Each of a robot's three wrist axes needs a mark that shows its zero position by eye, for a fitter who sets the encoders again. The mark sits on one link and is read against a line scribed on the next.

All three seats are flat, at least 25 mm wide, and have two M4 threads, 12 mm apart and 8 deep. From the line through those threads, the edge of the next link is 17 to 19 mm away: on the first wrist axis 19 mm, and up to 2 mm higher than the seat; on the second 17 mm, and 11 mm higher; on the third 17 mm, and 1 mm lower. There is no load beyond knocks and wiping. The surfaces around it are blue paint or bright nickel. One pattern should serve all three places, which makes 900 a year.

One flat arrow fits all three seats. It is 24 mm wide, inside the narrowest seat, and tapers to a point 18.5 mm from the screws. That brings the tip to the next link's edge at each place, where the scribed line starts. It stops 0.5 mm short of the first edge and reaches 1.5 mm past the other two, 7 mm under the second and 1 mm above the third, so it touches none of them.

It is laser-cut from S235; at 900 a year a stamping die isn't worth its price for so simple an outline. The sheet is 4 mm thick, so the arrow stands up to knocks, and M4 × 10 screws go 6 mm into their threads without reaching the bottom. Blackening makes it stand out against blue paint and nickel.

The tip is rounded to 1 mm so that it doesn't cut a hand that wipes over it, and the other corners to 2 mm. Two holes of 4.5 mm keep it from turning. Their small play doesn't matter, as the line is scribed to the fitted pointer.

The model, in build123d:

```python
"""Zero pointer."""

from typing import NamedTuple
from build123d import *

PITCH = {3: 0.5, 4: 0.7, 5: 0.8, 6: 1, 8: 1.25, 10: 1.5, 12: 1.75, 16: 2}
CORE = {3: 2.5, 4: 3.3, 5: 4.2, 6: 5, 8: 6.8, 10: 8.5, 12: 10.2, 16: 14}
CLEAR = {3: 3.4, 4: 4.5, 5: 5.5, 6: 6.6, 8: 9, 10: 11, 12: 13.5, 16: 17.5, 20: 22}
Z = Vector(0, 0, 1)


def pair(spacing):
    return [(-spacing / 2, 0), (spacing / 2, 0)]


def outline(*corners):
    """A face on XY through corners (x, y) or (x, y, radius)."""
    area = sum(a[0] * b[1] - a[1] * b[0] for a, b in zip(corners, corners[1:] + corners[:1]))
    face = Face(Wire.make_polygon([c[:2] for c in (corners if area > 0 else corners[::-1])]))
    for x, y, radius in (c for c in corners if len(c) == 3):
        face = face.fillet_2d(radius, [face.vertices().sort_by_distance((x, y, 0))[0]])
    return face


def disc(radius, at=(0, 0)):
    return Face(Wire.make_circle(radius, Plane((*at, 0))))


def profile(*corners):
    """A half section (radius, z) to revolve about Z."""
    return Plane.XZ * outline(*corners)


def turned(*corners, on=Plane.XY):
    return on * Solid.revolve(profile(*corners), 360, Axis.Z)


class Holes(NamedTuple):
    """Holes into the plane: "through", "blind", "tap" (d is the thread) or "ream"; sink is a counterbore (diameter, depth), cone the diameter of a countersink; the drill goes runout past the reamer."""

    on: Plane
    spots: list
    d: float
    depth: float
    kind: str = "through"
    sink: tuple = ()
    fine: float = 0
    runout: float = 1.5
    cone: float = 0

    @property
    def pitch(self):
        return self.fine or PITCH[self.d]

    @property
    def drill(self):
        """Diameter and full depth of the drilled hole."""
        if self.kind == "tap":
            return self.d - self.fine if self.fine else CORE[self.d], self.depth + 2 * self.pitch
        return (self.d - 0.2, self.depth + self.runout) if self.kind == "ream" else (self.d, self.depth)

    def cutters(self):
        r, (core, deep) = self.d / 2, self.drill
        mouth = [(self.sink[0] / 2, 0), (self.sink[0] / 2, -self.sink[1]), (r, -self.sink[1])] if self.sink else [(self.cone / 2, 0), (r, r - self.cone / 2)] if self.cone else [(r, 0)]
        end = [(0, -self.depth)] if self.kind == "through" else [(core / 2, -self.depth), (core / 2, -deep), (0, -deep - 0.3 * core)]
        hole = turned((0, 0), *mouth, (r, -self.depth), *dict.fromkeys(end))
        return [self.on * (Pos(spot) * hole) for spot in self.spots]


def machine(features):
    """Cuts the faces and seats, then all holes, from the part being built."""
    for feature in features.values():
        if not isinstance(feature, Holes):
            add(feature.cutters(), mode=Mode.SUBTRACT)
    if holes := [cutter for feature in features.values() if isinstance(feature, Holes) for cutter in feature.cutters()]:
        add(holes, mode=Mode.SUBTRACT)


POINTER_SPOTS = pair(12)
POINTER_L = 18
POINTER_T = 4


def pierced(face, spots, d, *windows):
    return Face(face.outer_wire(), [disc(d / 2, spot).outer_wire() for spot in spots] + [window.outer_wire() for window in windows])


def pointer_blank(length):
    return pierced(outline((-12, 6, 2), (-12, -5, 2), (0, -length - 1, 1), (12, -5, 2), (12, 6, 2)), POINTER_SPOTS, CLEAR[4])


blank = pointer_blank(POINTER_L)
thickness = POINTER_T
features = {}

with BuildPart() as part:
    extrude(blank, thickness, dir=Z)
    machine(features)

result = part.part
```
